A pressure vessel rides beside a hydraulic cylinder on a welding robot, and needs cover from sparks and dropped tools.

Datum: the cylinder's rear pivot; x along the cylinder toward its rod, y across, z up from its axis.

- Vessel: 174 mm across, axis at y −128, z −14, from x −30 to 256, with domed ends.
- Fixing: a steel block, top at z 45, x 285 to 335, y −158 to −42, with two M8 threads at x 300, y −140 and −82.
- A bleed valve, 22 mm across, rises through z 45 at x 302, y −14.
- The column's web fills a radius of 60 round the pivot from y 22 to 68, and the cylinder swings past it.

Nobody stands on it, but allow jolts of 3 g. 400 a year.

One 6 mm S235 sheet, laser-cut and folded, covers top and rear from a single fixing. It is 306 mm wide, from y −222 to 84.

The top's underside lies at z 95, 22 mm above the vessel. At the front it slopes down to a flat foot on the block, and passes the vessel's shoulder with nearly 3 mm. Two countersunk M8 hold the foot, and a 28 mm hole leaves 3 mm round the bleed valve.

At the rear a leg 160 mm wide comes down behind the vessel. Beside it only a 32 mm lip goes down, so the swinging sheet stays clear of the web. The rear folds run 4° askew. An oval, a long slot that runs on down the slope and a small slot are cut in the flat.

The guard weighs about 6 kg. At 3 g its 175 N act about 165 mm from the block's edge. Over the block's 116 mm alone that bends the sheet to about 40 MPa, so one-sided fixing is enough.

CAD program (CadQuery, mm):

```python
"""Guard."""

import math
import cadquery as cq


def cos(degrees):
    return math.cos(math.radians(degrees))


def strip(line, t, r):
    """The section of bent sheet about its middle line."""
    ways = [(cq.Vector(b) - cq.Vector(a)).normalized() for a, b in zip(line, line[1:])]
    sides, bends = [], []
    for side in (1, -1):
        points = []
        for p, u, v in zip(line, ways[:1] + ways, ways + ways[-1:]):
            q = cq.Vector(p) + cq.Vector(-(u + v).y, (u + v).x) * (side * t / 2 / (1 + u.dot(v)))
            points.append((q.x, q.y))
            bend = u.cross(v).z * side
            if abs(bend) > 1e-6:
                bends.append((q, r if bend > 0 else r + t))
        sides.append(points)
    corners = sides[0] + sides[1][::-1]
    section = cq.Sketch().polygon([*corners, corners[0]])
    for q, radius in bends:
        section = section.vertices(cq.selectors.NearestToPointSelector(q.toTuple())).fillet(radius).reset()
    return section


BLOCK_X = (285, 335)
BLOCK_Z = (-55, 45)
BLOCK_MID = sum(BLOCK_X) / 2
GUARD_SCREWS = [(BLOCK_MID - 10, -140), (BLOCK_MID - 10, -82)]
GUARD_T, GUARD_Y, GUARD_TOP, GUARD_FOOT = 6, (-222, 84), 98, BLOCK_Z[1] + 3  # top and foot: the middle of the sheet
GUARD_FRONT = [(140, GUARD_TOP), (178, GUARD_TOP), (258, GUARD_FOOT), (320, GUARD_FOOT)]
GUARD_SKEW, GUARD_REAR = 4, [(-34, -58), (-34, 34), (0, GUARD_TOP), (14, GUARD_TOP)]  # the rear folds run askew, from their near end
GUARD_REAR_AT = cq.Location((-14, GUARD_Y[0], 0), (0, 0, 1), -GUARD_SKEW)
GUARD_LEG, GUARD_LIP = 160, 32  # beside the leg only a lip goes down, over the column's web
BLEED_AT, BLEED_WAY, LONG_SLOT = (302, -14), 28, (-24, 14, 150, 74)  # the long slot: y, width, start, and its run down the slope
GUARD_SLOTS = [((68, -12), 102, 64), ((292, -176), 36, 9)]


def along(a, b):
    """The frame of a sheet's leg that runs from a to b, both (x, z)."""
    return cq.Plane(origin=(a[0], 0, a[1]), xDir=(b[0] - a[0], 0, b[1] - a[1]), normal=(a[1] - b[1], 0, b[0] - a[0]))


near, far = GUARD_Y
across, (y, wide, start, run) = (far - near) / cos(GUARD_SKEW), LONG_SLOT

rear = (
    cq.Workplane("XZ")
    .placeSketch(strip(GUARD_REAR, GUARD_T, GUARD_T))
    .extrude(-across)
    .cut(
        cq.Workplane(along(GUARD_REAR[2], GUARD_REAR[1]))
        .center(GUARD_LIP, GUARD_LEG)
        .box(200, across, 200, centered=(False, False, True))
    )
)
front = (
    cq.Workplane("XZ", origin=(0, near, 0))
    .placeSketch(strip(GUARD_FRONT, GUARD_T, GUARD_T))
    .extrude(near - far)
)
rear_edge = [(GUARD_REAR_AT * cq.Location((GUARD_REAR[-1][0], v, 0))).toTuple()[0][:2] for v in (across, 0)]
guard = (
    cq.Workplane("XY", origin=(0, 0, GUARD_TOP - GUARD_T / 2))
    .polyline([*rear_edge, (GUARD_FRONT[0][0], near), (GUARD_FRONT[0][0], far)])
    .close()
    .extrude(GUARD_T)
    .union(rear.val().moved(GUARD_REAR_AT))
    .union(front)
)

for at, long, short in [*GUARD_SLOTS, ((start + run / 2, y), run, wide)]:
    guard = guard.cut(cq.Workplane("XY").moveTo(*at).slot2D(long, short).extrude(120))
guard = guard.cut(cq.Workplane("XY").moveTo(*BLEED_AT).circle(BLEED_WAY / 2).extrude(120))
guard = guard.cut(
    cq.Workplane(along(*GUARD_FRONT[1:3]))
    .moveTo(0.6 * run, y)
    .slot2D(0.8 * run, wide)
    .extrude(GUARD_T, both=True)
)
guard = (
    guard.copyWorkplane(cq.Workplane("XY", origin=(0, 0, BLOCK_Z[1] + GUARD_T)))
    .pushPoints(GUARD_SCREWS)
    .cskHole(9, 18, 90)
)

result = guard
```
